In a fruit shear, this sprung plate must catch the stem before the blade cuts it, and keep the cluster afterwards. Ten a year.

Datum: the jaws' pivot; x along the carrying jaw, y away from the stem.
- It turns on a 14.94 mm journal with 13.2 mm of room along it.
- The opposing jaw is toothed from x 38 to 86, 12.7 mm thick; its face is a ray from the pivot that comes to y 0 when shut.
- This jaw's blade edge runs at y -1.5.
- A coil spring, 11 mm across, presses at x 28, y 4.
- The carrying frame offers a stop face at x 10 from y 14 to 31, and an 18° slope that meets a back at y 4 after 18° of swing.

Stems of 3 to 6 mm push back with 90 N at x 50 or 44 N at x 86. Sap and dust.

The plate has to lead the blade everywhere along the edge. Its face is a ray from the pivot turned 4° ahead, so it stands 1.2 mm in front of the edge at x 38 and 4.5 mm at x 86. As a ray it also lands flat on the toothed jaw when the spring gives way.

A lug reaches up to y 20 and rests on the frame's stop face, which sets the 4°. The back lies at y 4, where the spring presses and the slope ends the swing.

The outline is flat, so it is laser cut from 12.7 mm aluminium, as thick as the jaw it meets. The eye is reamed to 15 mm for the journal. At x 34, below the grooves, 5.3 mm of depth remain, and 44 N at the tips gives 2.3 N m / 59 mm³ = 39 MPa.

A cluster pulls along its stem, so five V-grooves, 1.1 mm deep, and a 0.95 mm bevel along one edge run the length of the face. Their ridges bite across the stem. Anodising keeps sap off the metal.

CAD program (build123d, mm):

```python
"""Pressure plate. Its face leads the upper blade on a ray from the pivot, so it lands flat on the teeth and holds any stem before that is cut. Its lug rests on the clamp frame."""

import math
from build123d import *

JAW_EYE = 13
BLADE = (38, 86)
JAW_HEEL = 10
JAW_SHOULDER = 50
GRIP_T = 12.7
GRIP_LEAD = 4
PLATE_BACK = 4
PLATE_EYE = 15
SERRATION, SERRATION_FROM, SERRATION_DEEP = [0.35 + 2.5 * k for k in range(6)], 34, 1.1  # V-grooves in both gripping faces, whose ridges bite across the stem
UP = (0, 0, 1)


def polar(r, angle):
    return r * math.cos(math.radians(angle)), r * math.sin(math.radians(angle))


def broken(points):
    """An outline whose corners (a, b, chamfer) are cut off."""
    out = []
    for before, (a, b, *cut), after in zip(points[-1:] + points[:-1], points, points[1:] + points[:1]):
        if not cut:
            out.append((a, b))
        for other in (before, after) if cut else ():
            share = cut[0] / math.dist((a, b), other[:2])
            out.append((a + (other[0] - a) * share, b + (other[1] - b) * share))
    return out


def outline(points, mode=Mode.ADD):
    """A polygon in the open sketch, whichever way round its points go."""
    points = broken(points)
    area = sum(a[0] * b[1] - a[1] * b[0] for a, b in zip(points, points[1:] + points[:1]))
    return Polygon(*points[::1 if area > 0 else -1], align=None, mode=mode)


def turned(points, mode=Mode.ADD, on=Plane.XY):
    """Revolves a half section of (radius, height[, chamfer]) about the normal of a plane."""
    with BuildSketch(Plane(on.origin, on.x_dir, -on.y_dir)) as section:
        outline(points)
    revolve(section.sketch, Axis(on.origin, on.z_dir), mode=mode)


def serrate(lead=0):
    """Grooves a gripping face that lies so many degrees ahead of the x axis."""
    rim = SERRATION_DEEP + 0.1
    for z in SERRATION:
        start = Plane((*polar(SERRATION_FROM, -lead), z), UP, (*polar(1, -lead), 0))
        with BuildSketch(start) as vee:
            outline([(0, -SERRATION_DEEP), (rim, 0.1), (-rim, 0.1)])
        extrude(vee.sketch, BLADE[1], mode=Mode.SUBTRACT)
        turned([(0, -SERRATION_DEEP), (rim, 0.1), (0, 0.1)], Mode.SUBTRACT, Plane(start.origin, UP, start.y_dir))


with BuildPart() as plate:
    with BuildSketch():
        Circle(JAW_EYE - 1)
        outline([(6, -10), polar(BLADE[0] - 10, -GRIP_LEAD), (*polar(BLADE[1] + 2, -GRIP_LEAD), 1.5), (BLADE[1] + 2, 0), (JAW_SHOULDER + 8, PLATE_BACK),
                 (20, PLATE_BACK), (JAW_HEEL, 7), (JAW_HEEL, 20), (3, 20), (-8, 8)])
    extrude(amount=GRIP_T)
    Hole(PLATE_EYE / 2)
    serrate(GRIP_LEAD)

result = plate.part
```
